Design the wearing face of a vacuum gripper, which seals against panels with steps of up to 3 mm and holds 70 N at 80 kPa of vacuum. It sits in a pocket 111.2 x 51.2 mm, 6 mm deep to a smooth PET film. Screw pillars with 5 mm corners fill the pocket's corners from x ±47.2, y ±17.2 mm. The film has 16 suction holes of 0.5 mm, in rows of 5, 6 and 5 at y -14, 0 and 14, spaced 17.5 mm, and each needs a chamber of its own. A flat panel must come to rest on the pocket's rim. Fitters change the part on the robot without tools, and 1,500 new grippers a year need one.

Soft EPDM foam follows a step and seals at low pressure. At 10 mm thick it stands 4 mm out of the pocket, so a 3 mm step leaves 1 mm of squeeze on the low side.

Each suction hole gets a round cell of 12 mm. The sixteen give 1,810 mm² and pull 145 N at 80 kPa. The foam left over, about 3,500 mm², needs 14 kPa or 49 N to lie flush with the rim. That leaves 96 N, so at 70 N the panel still rests on the rim. The walls between cells are 4.5 mm at their thinnest.

The outline is 0.3 mm inside the pocket all round and goes round the pillars. Everything is a straight cut through sheet, so a steel-rule die makes the pad in one stroke. A peelable adhesive back holds it to the film, and it comes off by hand.

CAD program (build123d, mm):

```python
"""Foam pad."""

from build123d import *

FACE_L = 120
FACE_W = 60
CORNER_X, CORNER_Y = 104.4 / 2, 44.4 / 2
OPEN_CORNERS = [(CORNER_X, -CORNER_Y), (-CORNER_X, CORNER_Y)]
BLIND_CORNERS = [(CORNER_X, CORNER_Y), (-CORNER_X, -CORNER_Y)]  # screwed from below
CORNER_R = 5
POCKET_INSET = 4.4
FOAM_T = 10
FOAM_GAP = 0.3
CELL_D = 12
CELL_PITCH = 17.5
CELL_ROW = 14
CELLS = [((i - (n - 1) / 2) * CELL_PITCH, y) for y, n in ((-CELL_ROW, 5), (0, 6), (CELL_ROW, 5)) for i in range(n)]


def corner_lobes(corners, radius):
    """Rounded lobes that reach from the corner screws out past the corners."""
    with BuildSketch() as lobes:
        with Locations(*[(x + (10 - radius) * x / CORNER_X, y + (10 - radius) * y / CORNER_Y) for x, y in corners]):
            RectangleRounded(20, 20, radius)
    return lobes.sketch


def pocket_outline(gap=0.0):
    """The foam's pocket, which goes round the corner screws."""
    with BuildSketch() as outline:
        Rectangle(FACE_L - 2 * (POCKET_INSET + gap), FACE_W - 2 * (POCKET_INSET + gap))
        add(corner_lobes(OPEN_CORNERS + BLIND_CORNERS, CORNER_R + gap), mode=Mode.SUBTRACT)
        fillet([v for v in outline.vertices() if max(abs(v.X) - FACE_L / 2, abs(v.Y) - FACE_W / 2) > -POCKET_INSET - gap - 0.01], 1.5)
    return outline.sketch


with BuildPart() as pad:
    with BuildSketch():
        add(pocket_outline(FOAM_GAP))
        with Locations(*CELLS):
            Circle(CELL_D / 2, mode=Mode.SUBTRACT)
    extrude(amount=FOAM_T)

result = pad.part
```
